- Insulates the copper in one stator slot from the laminated core of an 800 V car motor.
- Core: 124 mm long. The slot is 27.5 mm deep and 5.8 mm wide, with square corners and a mouth 2 mm wide toward the bore.
- Copper: ten hairpin legs, each 5 x 2.35 mm before enamel, stacked along the slot's depth. They are pushed in from one end after the liner, and run straight for 5 mm beyond each end of the core before they bend.
- Resin later fills what space is left.
- Voltage: up to 980 V between lines; the insulation is tested at 2.7 kV to the core.
- Surroundings: oil near 100 °C, with hotter copper inside; starts from -40 °C.
- 48 slots a motor, 7.2 million liners a year.

Every tenth of a millimetre of liner takes room from copper, yet the wall has to stand 2.7 kV. I use aramid paper with polyimide film, 0.25 mm in all. At the test voltage that is 2.7/0.25 = 10.8 kV/mm even if the enamel takes no share; this is to be proved on wound stators.

The liner is wound on a mandrel of its inside section, 27 x 5.3 mm, cured and cut to length, so it is a closed sleeve. A folded liner has a lap, through which current can creep to the core. A lap on the long side would also cost another 0.25 mm: the inside is 5.3 mm wide, and only 5.05 mm would remain for 5 mm copper and its enamel.

The length is 128 mm. That puts 2 mm beyond each end of the core, for creepage round the edge, and still ends 3 mm before the hairpins start to bend. Outside corners have a radius of 0.5 mm.

CAD program (OpenSCAD, mm):

```openscad
// Slot liner.
// A seamless sleeve, so that no lap shortens the creepage to the core.

$fn = 96;

CORE_LENGTH = 124;
SLOT_DEPTH = 27.5;
SLOT_WIDTH = 5.8;
LINER = 0.25;
LINER_PROUD = 2;

module rectangle_rounded(width, height, radius) {
    offset(r = radius)
        square([width - 2 * radius, height - 2 * radius], center = true);
}

module slot_liner() {
    linear_extrude(height = CORE_LENGTH + 2 * LINER_PROUD)
        difference() {
            rectangle_rounded(SLOT_DEPTH, SLOT_WIDTH, 2 * LINER);
            rectangle_rounded(SLOT_DEPTH - 2 * LINER, SLOT_WIDTH - 2 * LINER, LINER);
        }
}

slot_liner();
```
